A 0.7 kg pipette holder hangs beside a robot's tool flange, and this part joins the two. The datum is the middle of the flange's face, with z pointing back into the arm. The flange has four M6 threads at x and y ±17.7 mm, and a Ø6 pin at y −25 that stands 3 mm proud; the pin may work loose, and must not drop into the open tank below. A centring plug with a Ø12.04 stub, 5 mm long, is pressed into the part on the axis. The holder's upright back lies at x 39; it takes four M4 screws at y ±7, z −36 and −56, and has two Ø3.8 pegs at y 0, z −24 and −70. Above them a lip, from z −10 to −5, reaches in to x 36.5; it is hollowed to a radius of 15.2 mm about x 24, z −15, and this part must stay inside that. The holder's needle ends 237 mm below the flange and must hold its place within tenths of a millimetre. Laboratory air; 3,000 a year.

Two flat faces at a right angle make a bent plate the simplest form. It is laser-cut from 6 mm 5052-H32, which takes the 9 mm inside bend, and then drilled and reamed in a jig. The bend's outside radius is 15 mm, which clears the hollow in the holder's lip by 0.2 mm; a bend half a millimetre tighter would touch it.

Stiffness sets the 6 mm, since any lean of the upright moves a needle 237 mm down. The thickness also lets the M6 heads sink 3.7 mm and still leaves 2.3 mm under them.

A Ø64 disc covers the flange and runs into a strip 43 mm wide, which drops to z −80, 10 mm past the lower peg. The Ø6 pin enters a blind hole, Ø6.05 and 3.4 mm deep, so it is shut in and can't fall. The centre hole is Ø12 and grips the stub. On the upright, two Ø4 holes place the holder, and four Ø4.5 holes only clamp it. The pegs have 0.2 mm of play, which over their 46 mm lets the needle stand 0.8 mm off to either side. So the robot must be taught the needle's place each time the holder has been fitted, and the screws' grip then holds it there.

CAD program (build123d, mm):

```python
"""Dispenser bracket."""

import math
from build123d import *

CLEAR = {2: 2.4, 2.5: 2.9, 3: 3.4, 4: 4.5, 6: 6.6}
SUNK_HEAD = {3: 5.6, 4: 7.5, 6: 13.44}  # DIN 965 six-lobe; M6: ISO 10642
SUNK_LAND = {3: 0.35, 4: 0.45, 6: 0}  # the cylinder above the head's cone
TOOL_PCD = 50
BRACKET_T, BRACKET_R, BRACKET_W, BRACKET_X, BRACKET_DROP, BRACKET_BEND = 6, 32, 43, 33, 80, 9
BRACKET_BOLTS = [(y, z) for y in (-7, 7) for z in (-36, -56)]
BRACKET_PEGS = (-24, -70)  # z of the holder's two pegs
CENTRING_STUB = (12, 5)
TOOL_DOWEL_HOLE = (6.05, 3.4)
PEG_D = 4
DOWN = (Align.CENTER, Align.CENTER, Align.MAX)
FLIP = Rot(180, 0, 0)
ALONG_X = Rot(0, 90, 0)


def contour(profile):
    """The closed path (point, centre of the arc that leads to it or None) through corners (r, z), (r, z, chamfer) or (r, z, -radius)."""
    path = []
    for before, corner, after in zip(profile[-1:] + profile[:-1], profile, profile[1:] + profile[:1]):
        p = Vector(*corner[:2])
        if len(corner) == 2:
            path.append((p, None))
            continue
        a, b, size = (Vector(*before[:2]) - p).normalized(), (Vector(*after[:2]) - p).normalized(), corner[2]
        half = math.radians(a.get_angle(b)) / 2
        reach = size if size > 0 else -size / math.tan(half)
        path += [(p + a * reach, None), (p + b * reach, None if size > 0 else p - (a + b).normalized() * size / math.sin(half))]
    return path


def section(profile, plane=Plane.XZ):
    """The sketch inside such corners."""
    path = contour(profile)
    with BuildSketch(plane) as sketch:
        with BuildLine():
            for (a, _), (b, centre) in zip(path[-1:] + path[:-1], path):
                if centre is None:
                    Line(a, b)
                else:
                    ThreePointArc(a, centre + (a + b - centre * 2).normalized() * (a - centre).length, b)
        make_face()
    return sketch.sketch


def polar(radius, angle, z=0):
    return (radius * math.cos(math.radians(angle)), radius * math.sin(math.radians(angle)), z)


def bolt_circle(count, radius, z, start=None):
    start = 180 / count if start is None else start
    return [Pos(*polar(radius, start + 360 * k / count, z)) for k in range(count)]


def drill(places, d, depth):
    with Locations(*places):
        Cylinder(d / 2, depth, align=DOWN, mode=Mode.SUBTRACT)


def drill_blind(place, d, depth):
    """A hole that ends in the drill's point."""
    add(place * turned([(0, 0), (d / 2, 0), (d / 2, -depth), (0, -depth - 0.3 * d)]), mode=Mode.SUBTRACT)


def countersink(places, d, depth, run_out=1):
    """Seats for heads whose tops lie at places; the cone runs on past the head's land."""
    radius, edges = SUNK_HEAD[d] / 2 + run_out, [place * Pos(0, 0, run_out - SUNK_LAND[d]) for place in places]
    drill(places, CLEAR[d], depth)
    with Locations(*edges):
        Cone(d / 2, radius, radius - d / 2, align=DOWN, mode=Mode.SUBTRACT)


def turned(profile):
    with BuildPart() as part:
        revolve(section(profile), Axis.Z)
    return part.part


def tool_bolts(z):
    return [place * FLIP for place in bolt_circle(4, TOOL_PCD / 2, z)]


TOOL_PIN_AT = Pos(0, -TOOL_PCD / 2, 0)


def across(profile, width, mode=Mode.ADD):
    """Extrudes an outline in x and z evenly to both sides."""
    extrude(section(profile), width / 2, both=True, mode=mode)


def bracket_bolts(x):
    return [Pos(x, y, z) * ALONG_X for y, z in BRACKET_BOLTS]


def bracket_pegs():
    return [Pos(BRACKET_X + BRACKET_T, 0, z) * ALONG_X for z in BRACKET_PEGS]


t, x = BRACKET_T, BRACKET_X
with BuildPart() as part:
    Cylinder(BRACKET_R, t, align=DOWN)
    split(bisect_by=Plane.YZ.offset(x - BRACKET_BEND), keep=Keep.BOTTOM)
    across([(0, 0), (x + t, 0, -BRACKET_BEND - t), (x + t, -BRACKET_DROP), (x, -BRACKET_DROP), (x, -t, -BRACKET_BEND), (0, -t)], BRACKET_W)
    countersink(tool_bolts(-t), 6, t)
    drill(bracket_bolts(x + t), CLEAR[4], t)
    drill(bracket_pegs(), PEG_D, t)
    drill([Pos()], CENTRING_STUB[0], t)
    drill_blind(TOOL_PIN_AT, *TOOL_DOWEL_HOLE)

result = part.part
```
